When the user lets go of the evaporator's lift, a tooth must catch on this upright rod and hold the head. It may settle by a few millimetres only, anywhere in its 110 mm of travel.

Heights are from the rod's foot. The tooth belongs to a steel trigger 4 mm thick. It is 2 mm high, lies between 7.1 and 9.1 mm at the lowest position, and can reach in to 5.2 mm from the rod's axis. The trigger swings on a pin in the carriage, above the tooth, so the tooth rises 0.4 mm on the carriage as it goes in from the rod's surface. Between 6 and 35 N of the head's weight rests on it.

The rod stands on a plate, held by an M6 screw that enters 16 mm from below. A yoke lies on its top at 206 mm, with an M6 screw that enters 8 mm. The carriage slides past it without touching: its channel is 24 mm wide, with the back wall 9 mm behind the rod's axis.

Expect solvent vapour and no oil. We build 1,500 stands a year.

The rod needs closely spaced ledges over 110 mm. I cut 26 grooves at 4.4 mm pitch: 25 x 4.4 = 110 mm. A tooth that just misses one ledge drops to the next and rises 0.4 mm on the carriage as it swings in, so the head settles by 4.4 + 0.4 = 4.8 mm at most.

Each groove is 3 mm wide for the 2 mm tooth. The first starts at 6.5 mm, which leaves 0.6 mm below the tooth and 0.4 mm above it at the lowest position. The 10 mm floor clears the tooth's tip by 0.2 mm. The lands between are 1.4 mm high; over the tooth's 4 mm width, 35 / (4 x 1.4) = 6 MPa in shear.

The grooves run all round, so the rod works however far it turns as its screws are tightened. That also makes them plain lathe work.

The lower grooves lie over the M6 thread. A 14 mm bar keeps 2 mm of metal there, where 12 mm with equally deep grooves would keep 1 mm. It also clears the channel's back wall by 2 mm. Stainless 303 turns easily and doesn't rust.

CAD program (CadQuery, mm):

```python
"""Lock rod."""

import cadquery as cq

PITCH = {3: 0.5, 4: 0.7, 5: 0.8, 6: 1, 8: 1.25, 10: 1.5}
LIFT = 110
ROD_D = 14
ROD_L = 206
NOTCH_Z = 6.5
NOTCH_W = 3
NOTCH_D = 10
NOTCH_PITCH = 4.4
NOTCHES = round(LIFT / NOTCH_PITCH) + 1


def ring(d, bore, z0, z1):
    return cq.Workplane("XY", origin=(0, 0, z0)).circle(d / 2).circle(bore / 2).extrude(z1 - z0)


def tapped(body, end, m, depth):
    """A tapped hole in the middle of an end face; threads at their major diameter."""
    return (
        body.faces(end).workplane(origin=(0, 0, 0)).hole(round(m - PITCH[m], 1), depth + 4 * PITCH[m])
        .faces(end).workplane(origin=(0, 0, 0)).hole(m, depth)
    )


def make_guide_rod():
    rod = cq.Workplane("XY").circle(ROD_D / 2).extrude(ROD_L)
    rod = rod.edges("%CIRCLE").chamfer(0.5)
    rod = tapped(rod, "<Z", 6, 18)
    return tapped(rod, ">Z", 6, 12)


rod = make_guide_rod()
notches = [NOTCH_Z + k * NOTCH_PITCH for k in range(NOTCHES)]
for z in notches:
    rod = rod.cut(ring(ROD_D + 1, NOTCH_D, z, z + NOTCH_W))

result = rod
```
